In a hollow robot wrist, hoses run through turning tubes. This gear passes one tube's rotation round a corner to the next, at 1:1.

Distances are along its tube from the apex, where the two axes meet.
- Seen from the apex, the two tubes point 120° apart. The mating gear will get the same teeth.
- Its tube is 36.06 mm across, with a 30 mm bore. It ends at 15.5 mm, and the gear's back rests at 31.5 mm. A shim, ground at assembly, sets tube and gear along the axis.
- A larger ring gear surrounds it: 70 mm of width is free up to 26 mm, and beyond that only a 49 mm bore.
- Peak torque 60 N m, in both directions, in grease.
- Play at the teeth must be as small as can be made.
- 200 a year.

Equal gears on axes 120° apart each have a 60° pitch cone. Twenty straight teeth of module 3 give a 60 mm pitch circle and 63 mm over the tips, inside the 70 mm allowed.

At the middle of the 8 mm face the radius is 26.5 mm, so 60 N m makes 2.3 kN on a tooth, or about 270 MPa at its root. That calls for case-hardened 16MnCr5. The blank is turned and the gaps are milled one by one, which suits 200 a year. Lapping in pairs then evens out the flanks, and the shim sets the play: 0.1 mm along the axis changes it by 0.06 mm.

Behind the teeth a 44 mm hub passes the 49 mm bore. The bore is ground to 36 mm for a shrink fit. Over 15 mm of length, 0.06 mm of grip holds about 120 N m, so no key cuts into the thin rim.

CAD program (FreeCAD, mm):

```python
"""Small bevel."""

import math

import FreeCAD as App
import Part
from FreeCAD import Vector

BEVEL_BACKLASH = 0.015
WRIST_ANGLE = 60


class Bevel:
    def __init__(self, module, teeth, face):
        self.module = module
        self.teeth = teeth
        self.face = face


SMALL_BEVEL = Bevel(3, 20, 8)
CONE = 90 - WRIST_ANGLE / 2  # pitch cone of all bevels
BEVEL_HUB = 33
BEVEL_SEAT = 36
BEVEL_SHIM = 1.5
BEVEL_SHOULDER = BEVEL_HUB - BEVEL_SHIM


def polar(r, angle):
    return r * math.cos(math.radians(angle)), r * math.sin(math.radians(angle))


def chamfered(profile):
    """The corners (radius, z) of a turned section given as (diameter, z) or (diameter, z, chamfer)."""
    corners, out = [Vector(p[0] / 2, p[1], 0) for p in profile], []
    for k, p in enumerate(profile):
        here = corners[k]
        near = (corners[k - 1], corners[(k + 1) % len(corners)])
        out += [here + (n - here).normalize() * p[2] for n in near] if len(p) > 2 else [here]
    return [(round(p.x, 4), round(p.y, 4)) for p in out]


def turned(profile):
    """A solid of revolution about the z axis."""
    points = [Vector(r, 0, z) for r, z in chamfered(profile)]
    face = Part.Face(Part.makePolygon(points + points[:1]))
    return face.revolve(Vector(0, 0, 0), Vector(0, 0, 1), 360)


def cone_point(bevel, height, inward=0.0):
    """(diameter, z from the apex) at a height over the pitch cone, on the back cone or so far in from it."""
    r, a = bevel.module * bevel.teeth / 2, math.radians(CONE)
    f = 1 - inward * math.sin(a) / r
    return 2 * f * (r + height * math.cos(a)), f * (r / math.tan(a) - height * math.sin(a))


def spherical_involute(angle):
    """How far round the axis a bevel's flank has gone from its base cone, at an angle from the axis."""
    base = math.asin(math.sin(math.radians(CONE)) * math.cos(math.radians(20)))
    return math.acos(math.cos(angle) / math.cos(base)) / math.sin(base) - math.acos(math.tan(base) / math.tan(angle)) if angle > base else 0


def bevel_flank(bevel, height, side, inward=0.0):
    """A point on a flank of the gap on +x."""
    d, z = cone_point(bevel, height, inward)
    half = (math.pi / 2 + BEVEL_BACKLASH / bevel.module) / bevel.teeth + spherical_involute(math.atan2(d / 2, z)) - spherical_involute(math.radians(CONE))
    return Vector(*polar(d / 2, side * math.degrees(half)), z)


def spline(points):
    """An edge through the points."""
    curve = Part.BSplineCurve()
    curve.interpolate(points)
    return curve.toShape()


def bevel_gaps(bevel):
    """The gaps of a straight bevel gear whose apex is the origin."""
    heights, sections = [bevel.module * f for f in (-1.25, -1, -0.7, -0.3, 0.2, 0.7, 1.15)], []
    for inward in (-1.5, bevel.face + 3):
        left, right = ([bevel_flank(bevel, h, side, inward) for h in heights] for side in (-1, 1))
        sections.append(Part.Wire([spline(left), Part.makeLine(left[-1], right[-1]), spline(right[::-1]), Part.makeLine(right[0], left[0])]))
    gap = Part.makeLoft(sections, True, True)
    return [gap.rotated(Vector(0, 0, 0), Vector(0, 0, 1), 360 * k / bevel.teeth) for k in range(bevel.teeth)]


def bevel_rim(bevel):
    """From the small end's root over the tips to the back cone."""
    m = bevel.module
    return [cone_point(bevel, -1.6 * m, bevel.face), cone_point(bevel, m, bevel.face), cone_point(bevel, m), cone_point(bevel, -1.9 * m)]


SMALL_RIM = bevel_rim(SMALL_BEVEL)
BEVEL_FRONT = SMALL_RIM[0][1]
SMALL_OUTSIDE = [*SMALL_RIM, (44, SMALL_RIM[3][1]), (44, BEVEL_SHOULDER)]
SMALL_BLANK = [(BEVEL_SEAT, BEVEL_FRONT), *SMALL_OUTSIDE, (BEVEL_SEAT, BEVEL_SHOULDER, 0.5)]

result = turned(SMALL_BLANK).cut(bevel_gaps(SMALL_BEVEL))
Part.show(result)
```
